A hobby servo tilts the camera inside a small submersible through one pair of gears. This is the gear on the servo. Heights count from the underside of the servo's ears, along its output.
- Servo: brass output with 21 fine splines, 4.8 mm across, its tip at 13.8 mm and an M2 thread in its end. The fixed collar below it ends at 10.8 mm.
- Mating gear on the camera cradle: module 1, 38 teeth, each thinned by 0.175 mm, 20° pressure angle, from 11.7 to 15.0 mm, with its axis 38 mm away.
- A fixed cheek begins at 15.5 mm. It is open within 21.9 mm of the servo's axis, which leaves room for a screw head and a screwdriver.
- Travel 180°, peak torque 0.18 N m, up to 2° of play allowed.
- Dry air, no lubrication.
- 250 a year, replaceable with a screwdriver.

An axis distance of 38 mm and a mate with 38 teeth ask for an equal gear, so servo and camera turn by the same angle. At 250 a year it is printed in PA12, which runs without grease and needs no mould.

Peak torque puts 0.18 / 0.019 = 9.5 N on a tooth. The teeth are 2.9 mm wide, which makes about 9 MPa at the root. They lie between 12.1 and 15.0 mm, inside the mate's width and 0.5 mm short of the cheek. Each tooth is thinned by 0.175 mm to allow for printing; the pair then has 0.35 mm of backlash, or about 1°.

Fine splines don't print well. The bore is a plain 4.7 mm, and the M2 screw draws the gear on so that the brass splines cut their own seat. An 8 mm hub makes this seat 2.6 mm deep and stops 0.4 mm above the servo's collar. A 1.2 mm floor carries the screw head.

The model, in CadQuery:

```python
"""Tilt gear."""

import math
import cadquery as cq

TILT_MODULE = 1
TILT_TEETH = 38
GEAR_BORE = 4.7
GEAR_BORE_L = 2.6
SERVO_TIP = 13.8


def spur_gear(module, teeth, plane, first=0, backlash=0.35):
    """Involute teeth of 20 degrees; the first one points along the plane's x, turned on by so many pitches."""
    pitch = module * teeth / 2
    base, root, tip = pitch * math.cos(math.radians(20)), pitch - 1.25 * module, pitch + module
    involute = lambda r: math.tan(math.acos(min(base / r, 1))) - math.acos(min(base / r, 1))
    half = lambda r: (math.pi * module / 2 - backlash / 2) / (2 * pitch) + involute(pitch) - involute(r)

    def spot(r, k, side):
        angle = 2 * math.pi * (k + first) / teeth + side * half(r)
        return r * math.cos(angle), r * math.sin(angle)

    radii = [root + (tip - root) * k / 4 for k in range(5)]
    gear = cq.Workplane(plane).moveTo(*spot(root, 0, -1))
    for k in range(teeth):
        gear = (
            gear.spline([spot(r, k, -1) for r in radii[1:]], includeCurrent=True)
            .lineTo(*spot(tip, k, 1))
            .spline([spot(r, k, 1) for r in radii[-2::-1]], includeCurrent=True)
        )
        if k < teeth - 1:
            gear = gear.lineTo(*spot(root, k + 1, -1))
    return gear.close()


module = TILT_MODULE
teeth = TILT_TEETH
first = 0

plane = cq.Plane(origin=(0, 0, SERVO_TIP - 1.7), xDir=(1, 0, 0), normal=(0, 0, 1))
gear = spur_gear(module, teeth, plane, first).extrude(2.9)

hub = cq.Workplane("XY", origin=(0, 0, SERVO_TIP))
result = (
    gear.union(hub.circle(4).extrude(-GEAR_BORE_L))
    .cut(hub.circle(GEAR_BORE / 2).extrude(-GEAR_BORE_L))
    .cut(hub.circle(1.1).extrude(5, both=True))
)
```
